In a relief grinding head, pins on a rotating flange ride over a ring cam and push the tool forward. Each screws into an M5 hole, threaded 7 mm deep. The hole's centre is 4.25 mm from the edge of the flange's step, and the user moves pins from hole to hole with a spanner. Just outside three of the holes sits an M6 chuck screw on a washer: its head starts 5.5 mm from the hole's centre and stands 2.6 mm above the step. Eight of the holes lie further in, with their centres 4.5 mm from the spindle. The cam's two tracks are 5.75 and 5.25 mm wide and tilt by up to 5°. A pin sees up to 180 N along its axis and 50 N across its tip, sliding in grease with some grinding dust. All pins in a set must stand equally high, 8.5 mm above the flange. Ten go with each head, so 5,000 are needed a year.

The tip slides under load, so the pin is turned from 16MnCr5 and case hardened. Its end is crowned to a 5 mm radius with a rounded edge: on a cam tilted by 5°, a flat end would ride on its rim.

The hexagon is 7 mm across flats. Its corners reach 4.04 mm, just inside the 4.25 mm to the step's edge. It is 2.5 mm high, and a 4 mm radius leads from there into a 3.4 mm waist. At the three holes beside the chuck screws, a spanner would not fit past a standard head on a washer: that leaves 2 mm beside the hexagon, and the jaw of a common 7 mm spanner is over 4 mm wide. The flange's designer is therefore asked for M6 x 20 chuck screws with low heads, 4 mm high, and no washers; the heads then lie 1 mm below the step, and the screws reach 11.5 mm into the chuck's 12 mm of thread. At the eight inner holes the spindle leaves only 1 mm beside the hexagon. A spanner can reach in from outside, but a common one meets the spindle before it has swung the 60° from flat to flat. The accessories' designer is therefore asked to pack a 7 mm spanner with each head, its jaws ground back to end 2 mm past the pin's centre, with tips 2 mm wide: turned 30° either way, they clear the spindle by 0.3 mm. The pin's hexagon suits both the low heads and this spanner; without them, a pin could not be tightened properly at these eleven holes.

Height is set by the shoulder. A thread relief 3.9 mm in diameter and 1.3 mm long lets that shoulder seat flat, and the 5.5 mm shank stays clear of the hole's end. The relief is the weakest section, and its far end lies 9.8 mm from the tip: 50 N × 9.8 mm / 5.8 mm³ gives 84 MPa.

The part in OpenSCAD (millimetres):

```openscad
// Follower pin.

$fn = 96;

PIN_AF = 7;
PIN_HEX = 2.5;
PIN_H = 8.5;
PIN_SHANK = 5.5;
PIN_TIP_R = 1.25;
PIN_CROWN = 5;  // a crowned tip spreads the load on the cam
PIN_EDGE = 0.5;
PIN_NECK = [3.4, 5.5];
PIN_FLARE = 4;
RELIEF = [3.9, 1.3];
eps = 0.1;

// How far a follower pin's tip has fallen away at this radius.
function crown(r) = PIN_CROWN - sqrt(pow(PIN_CROWN, 2) - pow(r, 2));

// Points along an arc from angle a to angle b, without the first one.
function arc(centre, r, a, b, n = 24) =
    [for (i = [1:n]) let (t = a * (1 - i / n) + b * i / n) centre + r * [cos(t), sin(t)]];

function angle(v) = atan2(v[1], v[0]);

corners = PIN_AF / 2 / cos(30);
neck_d = RELIEF[0];
neck_l = RELIEF[1];
edge = [PIN_TIP_R, PIN_H - crown(PIN_TIP_R)];
shoulder = [corners, PIN_HEX - 0.3];
waist = [PIN_NECK[0] / 2, PIN_NECK[1]];

// Centre of the hollow flare between shoulder and waist
chord = waist - shoulder;
flare_c = (shoulder + waist) / 2
    + [chord[1], -chord[0]] / norm(chord) * sqrt(pow(PIN_FLARE, 2) - pow(norm(chord) / 2, 2));

// Centre of the rounded edge, tangent to the tapered neck and to the crown
crown_c = [0, PIN_H - PIN_CROWN];
along = (edge - waist) / norm(edge - waist);
inward = [-along[1], along[0]];
from_crown = waist + PIN_EDGE * inward - crown_c;
reach = from_crown * along;
edge_c = crown_c + from_crown
    + along * (sqrt(pow(reach, 2) - from_crown * from_crown + pow(PIN_CROWN - PIN_EDGE, 2)) - reach);
edge_end = angle(edge_c - crown_c);

module outline() {
    polygon(concat(
        [
            [0, -PIN_SHANK], [2, -PIN_SHANK], [2.5, 0.5 - PIN_SHANK], [2.5, -neck_l], [neck_d / 2, -neck_l],  // M5
            [neck_d / 2, 0], [corners + eps, 0], [corners + eps, shoulder[1] - eps / 2], shoulder
        ],
        arc(flare_c, PIN_FLARE, angle(shoulder - flare_c), angle(waist - flare_c)),
        [edge_c - PIN_EDGE * inward],
        arc(edge_c, PIN_EDGE, angle(-inward), edge_end),
        arc(crown_c, PIN_CROWN, edge_end, 90)
    ));
}

module pin() {
    intersection() {
        rotate_extrude() outline();
        translate([0, 0, -PIN_H - 1])
            cylinder(r = corners, h = 2 * (PIN_H + 1), $fn = 6);
    }
}

pin();
```
